A single M16 bolt in the end of a diesel's crankshaft holds the belt pulley and presses it against the timing gear behind; this washer passes the bolt's force to the pulley. The pulley's flat front face is the datum: its bore is 42 mm, with a keyway reaching 24.3 mm from the axis, and the shaft ends 2 mm behind the face, so nothing supports the washer inside the bore. Under the bolt's head lies a pair of lock washers of 17 x 25.4 mm, the bolt is tightened to about 70 kN (an estimate), everything turns at 1,500 rpm, and 200 are needed a year.

The difficulty is the hole underneath. The bolt presses on a ring of about 10.6 mm mean radius, while the pulley gives support only from 21 mm outward, so the washer works as a plate in bending.

It is 64 mm across, 6 mm thick and has a 17 mm hole. Cut through its middle, the section resists with (64 − 17) x 6² / 6 = 282 mm³. The bending moment is 70,000 / π x (21 − 10.6) = 232,000 N mm, which gives about 820 MPa. Mild steel would dish and let the bolt go slack. 42CrMo4, hardened in oil to 42 HRC, has a strength of some 1,300 MPa.

The rim reaches 32 mm from the axis. It bears on an 11 mm wide ring of the pulley's face and covers the keyway, so the key cannot creep out.

A flat ring needs no more than laser cutting and tumbling before it is hardened.

The model, in FreeCAD:

```python
"""Pulley washer."""

import FreeCAD as App
import Part
from FreeCAD import Vector

PULLEY_WASHER_T = 6


def make_ring(bore, d, length):
    """A flat ring that stands on z = 0."""
    ring = Part.makeCylinder(d / 2, length)
    return ring.cut(Part.makeCylinder(bore / 2, length))


result = make_ring(17, 64, PULLEY_WASHER_T)
Part.show(result)
```
